Needed: the driven thumb of a robot's left hand, which also turns the fingers. It mounts on a servo horn 15 mm across with two M2 threads, 6 mm deep and 10 mm apart. From the horn's axis, the fingers' pin lies 10.8 mm toward the back of the hand and 18.0 mm down. The fingers carry a gear sector of module 1.5, 14 teeth to the full circle and 25° pressure angle, 12 mm wide from the horn's face; with the hand closed, one of its teeth points at the horn's axis. The thumb swings 45° and closes between two fingers that leave a gap of 10.5 mm, centred 6 mm from the horn's face. It carries a rubber pad of 22 × 7 × 2 mm and pinches with 7 N, or 12 N at the servo's 0.9 N·m peak. Sixty a year, indoors.

Hub, gear and thumb are one PA12 print, so no joint between them can slip.

The sector has the same 14-tooth pitch as the fingers', which makes both sides close at equal angles on the 21 mm centre distance. Four teeth span 103°, ample for a 45° swing. At peak the fingers take about 36 N through the teeth, near 7 MPa at a tooth's root.

The thumb is 9.5 mm wide at its root and 8.7 mm at its tip, which enters the 10.5 mm gap with 0.9 mm on each side. It bends at a knee to bring its pad round to the fingers. With 12 N at a lever of 34 mm, its upper segment sees under 6 MPa.

The pad sits in a pocket 1.25 mm deep and stands 0.75 mm proud. The screw heads are sunk to leave 7 mm of hub, so an M2 × 12 reaches 5 mm into the horn.

The part in CadQuery (millimetres):

```python
"""Left thumb."""

import math
import cadquery as cq

CLEAR = {2: 2.4, 2.5: 2.9, 3: 3.4, 4: 4.5, 5: 5.5, 6: 6.6, 8: 9}  # ISO 273 medium
GEAR_MODULE = 1.5
GEAR_TEETH = 14
GEAR_PRESSURE = 25
GEAR_ANGLE = 31
GEAR_REACH = GEAR_MODULE * GEAR_TEETH
FINGER_W = 12.5
THUMB_JOINTS, THUMB_W = [(-3.5, -6, 4.5), (-3, -24, 4.5), (7.5, -52, 4.5)], 9.5  # its tip lies between index and middle finger
THUMB_PAD = (22, 7, 2)
PAD_SUNK = 1.4
THUMB_Y, GEAR_W = -8, 12  # face of the servo's horn
THUMB_GRIP, THUMB_WELL = 7, 4.2  # the hub under its screws' heads, and the room for them
GRIP_HORN = (15, 3, 10)
Y = cq.Vector(0, 1, 0)


def sin(degrees):
    return math.sin(math.radians(degrees))


def cos(degrees):
    return math.cos(math.radians(degrees))


def polar(r, a):
    return (r * cos(a), r * sin(a))


def across(y):
    """The upright plane at y, seen from the front."""
    return cq.Workplane("XZ", origin=(0, y, 0))


def gear_sector(middle, first, last, y, width):
    """Involute teeth first to last, counted from the one at the angle middle."""
    pitch_r, step = GEAR_REACH / 2, 360 / GEAR_TEETH
    base, tip, root = pitch_r * cos(GEAR_PRESSURE), pitch_r + GEAR_MODULE, pitch_r - 1.25 * GEAR_MODULE

    def unwound(r):
        return math.degrees(math.sqrt(max(r * r / base**2 - 1, 0)) - math.acos(min(base / r, 1)))

    def half(r):
        return step / 4 - math.degrees(0.1 / pitch_r) + unwound(pitch_r) - unwound(r)

    center = middle + (first + last) * step / 2
    spread = (last - first + 1) * step / 2
    gear = (
        across(y)
        .moveTo(0, 0)
        .lineTo(*polar(root, center - spread))
        .threePointArc(polar(root, center), polar(root, center + spread))
        .close()
        .extrude(width)
    )
    for k in range(first, last + 1):
        angle = middle + k * step
        left, right = [[polar(r, angle + s * half(r)) for r in (base, pitch_r + 0.2, tip)] for s in (1, -1)]
        tooth = (
            across(y)
            .moveTo(*polar(root - 0.5, angle + half(base)))
            .lineTo(*left[0])
            .threePointArc(left[1], left[2])
            .lineTo(*right[2])
            .threePointArc(right[1], right[0])
            .lineTo(*polar(root - 0.5, angle - half(base)))
            .close()
            .extrude(width)
        )
        gear = gear.union(tooth)
    return gear


def digit(joints, width, y):
    """A finger or thumb: a rounded segment from each joint to the next."""
    piece = cq.Workplane("XZ")
    for k, (a, b) in enumerate(zip(joints, joints[1:])):
        dx, dz = b[0] - a[0], b[1] - a[1]
        height = 2 * b[2] - 0.3 * k
        segment = (
            across(y)
            .center((a[0] + b[0]) / 2, (a[1] + b[1]) / 2)
            .slot2D(math.hypot(dx, dz) + height, height, math.degrees(math.atan2(dz, dx)))
            .extrude(width / 2 - 0.4 * k, both=True)
            .faces("|Y")
            .edges()
            .fillet(0.7 * b[2])
        )
        piece = segment if k == 0 else piece.union(segment)
    return piece


def pad_seat(a, b, y, middle=0.5):
    """The place of a pad on the segment from joint a to joint b, on its right going from a to b; x runs along the segment."""
    start, end = (cq.Vector(x, y, z) for x, z, _ in (a, b))
    along = (end - start).normalized()
    way = Y.cross(along)
    return cq.Plane(start + (end - start) * middle + way * (min(a[2], b[2]) - PAD_SUNK), along, way)


def pad_pocket(seat, size):
    return cq.Workplane(seat).box(size[0] + 0.4, FINGER_W, 2 * size[2], centered=(True, True, False))


THUMB_SEAT = pad_seat(THUMB_JOINTS[2], THUMB_JOINTS[1], THUMB_Y - GEAR_W / 2, 0.3)


def make_left_thumb():
    """Origin on the servo's axis. Its pad and those of the fingers' middle segments stand parallel at an opening of 18, and 12 degrees off it at 25."""
    screws = [(GRIP_HORN[2] / 2, 0), (-GRIP_HORN[2] / 2, 0)]
    piece = (
        across(THUMB_Y)
        .circle(GRIP_HORN[0] / 2)
        .extrude(GEAR_W)
        .union(gear_sector(270 + GEAR_ANGLE + 180 / GEAR_TEETH, -1, 2, THUMB_Y, GEAR_W))
        .union(digit(THUMB_JOINTS, THUMB_W, THUMB_Y - GEAR_W / 2))
        .cut(pad_pocket(THUMB_SEAT, THUMB_PAD))
        .cut(across(THUMB_Y).pushPoints(screws).circle(CLEAR[2] / 2).extrude(GEAR_W))
        .cut(across(THUMB_Y - THUMB_GRIP).pushPoints(screws).circle(THUMB_WELL / 2).extrude(GEAR_W))
    )
    # the well opposite the teeth is open to the hub's rim
    opening = cq.Workplane("XY").box(
        GRIP_HORN[0] - GRIP_HORN[2] / 2, GEAR_W - THUMB_GRIP, THUMB_WELL, centered=False
    ).translate((-GRIP_HORN[0], THUMB_Y - GEAR_W, -THUMB_WELL / 2))
    return piece.cut(opening)


result = make_left_thumb()
```
